- Contact face through which a driverless truck charges; a station's sprung contact presses on it at each docking.
- Current: 100 A at 24 V, for up to 2.5 hours.
- Datum: the strip's centre.
- It lies in a plastic block, in a pocket of 184.6 x 28.6 mm with 4.3 mm corners, 4 mm deep. The contact face must stand at least 1 mm above the block.
- The block has M6 threads at ±66 mm along its length.
- A brass post with an M6 thread, 10 mm across flats, meets the back at the centre and carries the current away.
- Nothing may stand above the contact face.
- Dry indoor air with dust; 400 needed a year.

Copper suits both jobs, carrying 100 A and giving a clean contact. The strip is laser cut to 184 x 28 mm with 4 mm corners, which leaves 0.3 mm all round in the pocket.

It is 6 mm thick. That puts the face 2 mm above the block, and gives the screw heads enough depth to disappear. Three holes, at the centre and at ±66 mm, are countersunk at 90 degrees to 13.44 mm for M6 heads, so that the contact meets a flat face. The countersinks go 3.4 mm deep and leave 2.6 mm of straight hole below.

The outer two screws hold the strip in the block. The middle one clamps it to the brass post, copper on brass, so the current doesn't depend on a screw in plastic. At a countersunk hole about 117 mm² of copper remains, and 100 A makes 0.9 A/mm² there, which is low enough for hours of charging.

The part in OpenSCAD (millimetres):

```openscad
// Charging strip. The origin is the middle of its back, 3 mm below the strip's centre; the contact face is on top.

$fn = 96;

CLEAR_M6 = 6.6;  // clearance hole for an M6 screw
STRIP = [184, 28];
STRIP_R = 4;
STRIP_T = 6;
STRIP_PITCH = 66;
STRIP_COUNTERSINK = 13.44;
eps = 0.01;

module rounded_rectangle(size, r) {
    offset(r = r)
        square([size[0] - 2 * r, size[1] - 2 * r], center = true);
}

// Through hole with a 90 degree countersink, going down from z = 0
module countersunk_hole(d, head_d, depth) {
    sink = (head_d - d) / 2;
    translate([0, 0, -depth - eps])
        cylinder(d = d, h = depth + 2 * eps);
    translate([0, 0, -sink])
        cylinder(r1 = d / 2, r2 = head_d / 2 + eps, h = sink + eps);
}

difference() {
    linear_extrude(height = STRIP_T)
        rounded_rectangle(STRIP, STRIP_R);
    for (i = [-1 : 1])
        translate([i * STRIP_PITCH, 0, STRIP_T])
            countersunk_hole(CLEAR_M6, STRIP_COUNTERSINK, STRIP_T);
}
```
